Two small drawers in each jewelry chest need a back, which makes 20,000 a year. The back closes the box and is also its shutting stop: its rear face, the datum for depth, meets the chest's back panel each time the drawer is pushed home.

The drawer runs in an opening 102 mm wide and 54 mm high. Its sides are 5 mm thick and 53 mm high, with outer faces 101 mm apart, and their rear ends lie at depth 2.5. The 3 mm floor panel starts at depth 2.8, with its underside 4.1 mm above the drawer's lower edge. Sides and floor are glued to the back, and a velvet lining is glued to its inner face above the floor. Loaded, the drawer weighs 3 N. When it is drawn 70 mm, the back's upper edge presses up against the board above with less than 1 N while sliding. Indoor humidity varies from 30 to 60%.

The loads are small and the piece is out of sight, so 5 mm pine is enough. It measures 101 x 53 mm, which leaves 0.5 mm at each side and 1 mm in height. Swelling takes about 0.4 mm of that height in a damp summer.

Rebates 5 mm wide and 2.5 mm deep take the ends of the sides. The floor's groove is also 2.5 mm deep, so one cutter depth does for all three cuts and half the thickness remains behind them. The groove is 3.2 mm wide for a 3 mm panel and has a 4 mm lip below. It runs straight through, and the sides cover its ends.

The rear face stays flat and whole as the stop. The board is sawn and routed on one face. Its edges slide, so they and the rear face are waxed; the routed face stays bare, since glue doesn't hold on wax.

The part in CadQuery (millimetres):

```python
"""Small drawer back."""

import cadquery as cq

CASE_W = 226
BOARD_T = 8
SHELF_T = 6  # also the divider's
ROW_H = 54
FIT = 0.2  # glue room in a dado or groove
INNER_W = CASE_W - 2 * BOARD_T
PLAY = 0.5
WALL_T = 5
FLOOR_T = 3
GROOVE = 2.5
GROOVE_LIP = 4
DRAWER_H = ROW_H - 2 * PLAY
SMALL_W = (INNER_W - SHELF_T) / 2 - 2 * PLAY
GROOVE_W = FLOOR_T + FIT
GROOVE_Y = -DRAWER_H / 2 + GROOVE_LIP + GROOVE_W / 2

width = SMALL_W
thick = WALL_T
rebate = GROOVE

result = (
    cq.Workplane("XY")
    .box(width, DRAWER_H, thick, centered=(True, True, False))
    .faces(">Z")
    .workplane(origin=(0, 0, 0))
    .center(0, GROOVE_Y)
    .rect(width, GROOVE_W)
    .cutBlind(-GROOVE)
    .faces(">Z")
    .workplane(origin=(0, 0, 0))
    .pushPoints([(-(width - WALL_T) / 2, 0), ((width - WALL_T) / 2, 0)])
    .rect(WALL_T, DRAWER_H)
    .cutBlind(-rebate)
)
```
